At the end of a level pellet conveyor, this part leads from the pipe to a downward outlet, and comes off so that the screw and its liner can be drawn out. Datum is the end face of the pipe, which is stainless, 200 mm outside with a 6 mm wall. A band clamp 100 mm wide joins the two, half on each. The plastic liner, 187 mm outside, sticks out 75 mm past the pipe and must stay covered. The outlet is a piece of the same pipe cut at 45°, with its axis no more than 200 mm from the datum. Pellets rub along the inside, and the load is only their weight. Sixty are needed a year.

The clamp wants the same outside as the pipe and the liner wants the same bore, so I use the same tube: 304, 200 × 6 mm. Its 188 mm bore leaves the liner 1 mm in diameter.

One end is sawn square for the clamp. The other is cut at 45° to meet the outlet piece, which turns the flow down with a single weld and no bought bend.

The length is set by the lower side, which the mitre shortens. At 180 mm on the axis, 80 mm remain on the outside below. The clamp covers 50 mm of that and leaves 30 mm between band and weld. On the inside 86 mm remain, so the liner's 75 mm end is covered all round. A length of 165 mm would leave only 71 mm inside, and the liner would stick out into the outlet.

CAD program (FreeCAD, mm):

```python
"""Spout. z = 0 is the pipe's end face, +Z runs along the flow, and +X points down."""

import math
import FreeCAD as App
import Part
from FreeCAD import Vector

PIPE = (200, 6)  # diameter, wall
SPOUT_LONG = 180


def sawn(stock, long, mitres=(0, 0)):
    """A length of tube along Z from 0; a mitre rises toward +X."""
    w, wall = stock
    base = Vector(0, 0, -w)
    piece = Part.makeCylinder(w / 2, long + 2 * w, base).cut(
        Part.makeCylinder(w / 2 - wall, long + 2 * w, base))
    for z, mitre, away in zip((0, long), mitres, (-2 * w, 2 * w)):
        rise = w * math.tan(math.radians(mitre))
        waste = Part.Face(Part.makePolygon([
            Vector(-w, -w, z - rise),
            Vector(w, -w, z + rise),
            Vector(w, -w, z + away),
            Vector(-w, -w, z + away),
            Vector(-w, -w, z - rise),
        ])).extrude(Vector(0, 2 * w, 0))
        piece = piece.cut(waste)
    return piece


SPOUT_MITRES = (0, -45)


def make_spout():
    return sawn(PIPE, SPOUT_LONG, mitres=SPOUT_MITRES)


result = make_spout()
Part.show(result)
```
